Where a drone's rotor blade is pinned to its steel fork, a smooth cover in two halves, front and rear, has to close the gap. Distances count from the mast along the pitch axis. The fork is 92 mm wide along the chord, ends at 608 mm and has M5 threads in each cheek at 425 and 523 mm. Two 90 mm long pins lie across it at 478 and 568 mm and must not creep out. A 108 mm barrel, which doesn't follow the blade's pitch, reaches out to 415 mm; a fixed fairing of 119 x 118 mm ends at 309 mm. The blade's root plate, an ellipse of 190 x 100 mm, begins at 637 mm. At 493 rpm the cover feels about 130 g outward, in rain. The year's total is 144 halves.

The section changes from round to a flat ellipse and has bosses inside. At 144 halves a year I print it in PA12 and paint it, with no mould. Both halves are the same shape, one turned over.

The shell is 2.5 mm thick and runs from 310 to 635 mm. At its inner end it clears the barrel by 2 mm, so it can turn with the blade.

Two 16 mm bosses stand on the fork's cheek and take countersunk M5 screws. A half weighs roughly 0.19 kg, so the screws hold it against about 0.24 kN.

From the inner boss a 4 mm web runs along the cheek to the fork's end, across both pins. The pins sit 1 mm below the cheek's face, so that is as far as they can move. A 0.3 mm seam between the halves lets the bosses seat first.

CAD program (FreeCAD, mm):

```python
"""Cuff half. The fore or the aft half. Its bosses stand on the fork's cheek, and the web from the inner one to the fork's end keeps the blade's pins in."""

import FreeCAD as App
import Part
from FreeCAD import Vector

BED = 0.08  # the film of sealant under a plastic cover
FORK_END_R = 608
FORK_W = 92
SHELL_T = 2.5
CUFF = [(310, 58.5, 58.5), (425, 67, 58.5), (523, 78, 56), (635, 95, 50)]  # from the mast, half width, half height
CUFF_SINK = 0.7
CUFF_BOSS_D = 16
CUFF_WEB = 4
CUFF_SEAM = 0.3
CLEAR = {3: 3.4, 4: 4.5, 5: 5.5, 6: 6.6, 8: 9, 10: 11, 12: 13.5, 14: 15.5, 16: 17.5, 20: 22}
SUNK_HEAD = 2.24
SIDEWAYS = Vector(0, 1, 0)  # a piece's z along +y
CUFF_SEATS = [Vector(x, y - CUFF_SINK, 0) for x, y, _ in CUFF[1:3]]


def hole(d, depth, at):
    """A plain hole, down from its place."""
    return Part.makeCylinder(d / 2, depth, at - SIDEWAYS * depth, SIDEWAYS)


def countersunk(m, depth, at):
    head = SUNK_HEAD * m / 2 + BED
    sink = head - m / 2
    return [
        hole(CLEAR[m], depth, at),
        Part.makeCone(m / 2, head, sink, at - SIDEWAYS * sink, SIDEWAYS),
        Part.makeCylinder(head, m, at, SIDEWAYS),
    ]


def cuff_body(inset):
    sections = []
    for x, width, height in CUFF:
        # each ellipse starts at -y, so the loft's seam is on the half that is cut away
        section = Part.Ellipse(Vector(x, inset - width, 0), Vector(x, 0, inset - height), Vector(x, 0, 0))
        sections.append(Part.Wire(section.toShape()))
    return Part.makeLoft(sections, True, False, False, 8)


outside, inside, cheek = cuff_body(0), cuff_body(SHELL_T), FORK_W / 2 + BED
reach = CUFF[-1][1]

bosses = [Part.makeCylinder(CUFF_BOSS_D / 2, reach, Vector(at.x, cheek, 0), SIDEWAYS) for at in CUFF_SEATS]
web = Part.makeBox(FORK_END_R - CUFF[1][0], reach, CUFF_WEB, Vector(CUFF[1][0], cheek, -CUFF_WEB / 2))
cuff = web.multiFuse(bosses).removeSplitter()
cuff = cuff.common(cuff_body(SHELL_T / 2))
cuff = cuff.fuse(outside.cut(inside)).removeSplitter()

half = Part.makeBox(2 * CUFF[-1][0], 2 * reach, 2 * reach, Vector(0, CUFF_SEAM / 2, -reach))
cuff = cuff.common(half)
for at in CUFF_SEATS:
    for tool in countersunk(5, FORK_W / 2, at):
        cuff = cuff.cut(tool)

result = cuff.removeSplitter()
Part.show(result)
```
